A platform deck has three main beams that run from its hub to its corners. Distances are from the deck's centre. The hub's flat is at 75 mm. The rim is an I-beam, 125 mm high, with its web face at 2,090 mm and 5 mm flanges reaching 35 mm inward. The beam's top must lie 10 mm below the rim's top, and 160 mm of depth is free below that. A post carries it from below between 1,810 and 1,970 mm. For sizing, let the three beams carry the whole 2,000 kg load at the hub while it accelerates, 8.2 kN each. Load pads and braces are welded on. Thirty a year, all hand-welded.

S355 hollow section is stiff in twist and gives flat faces for pads, braces and post. From the post's inner edge to the hub is 1,735 mm, so 8.2 kN makes 14.2 kN·m. A 140 × 80 × 6 mm tube has a section modulus of about 86 cm³: 165 MPa, under half of yield, for a load placed worse than the pads allow.

The tube is sawn to 2,015 mm, which fills the length from hub to web, so it can be welded to the web itself. Its top passes under the rim's upper flange with 5 mm to spare. Its underside hangs 25 mm below the rim, so the end is notched 30 mm high and 36 mm long: it rests on the lower flange and clears that flange's edge by 1 mm.

The part in build123d (millimetres):

```python
"""Long spoke, one of the deck's three main beams.

z runs outward from the hub's flat, 75 mm from the deck's centre; x points up, from the beam's mid-height.
"""

from build123d import *

DECK_R = 2135
CHANNEL_W = 40
CHANNEL_WALL = 5
SPOKE_H = 140
SPOKE_W = 80
SPOKE_DROP = 25
LONG_SPOKE_WALL = 6  # the post under each beam has the same wall
COPE_L, COPE_H = CHANNEL_W - CHANNEL_WALL + 1, SPOKE_DROP + CHANNEL_WALL  # notch over the rim's lower flange
DECK_HUB_W = 150
LONG_SPOKE_L = DECK_R - CHANNEL_W - CHANNEL_WALL - DECK_HUB_W / 2
HIGH = (Align.CENTER, Align.CENTER, Align.MAX)


def hollow_bar(width, height, wall, length):
    with BuildPart() as bar:
        with BuildSketch():
            RectangleRounded(width, height, 2 * wall)
            RectangleRounded(width - 2 * wall, height - 2 * wall, wall, mode=Mode.SUBTRACT)
        extrude(amount=length)
    return bar.part


length = LONG_SPOKE_L
wall = LONG_SPOKE_WALL

tube = hollow_bar(SPOKE_H, SPOKE_W, wall, length)
with BuildPart() as bar:
    add(tube)
    with Locations((-SPOKE_H / 2, 0, length)):
        Box(2 * COPE_H, SPOKE_W, COPE_L, align=HIGH, mode=Mode.SUBTRACT)

result = bar.part
```
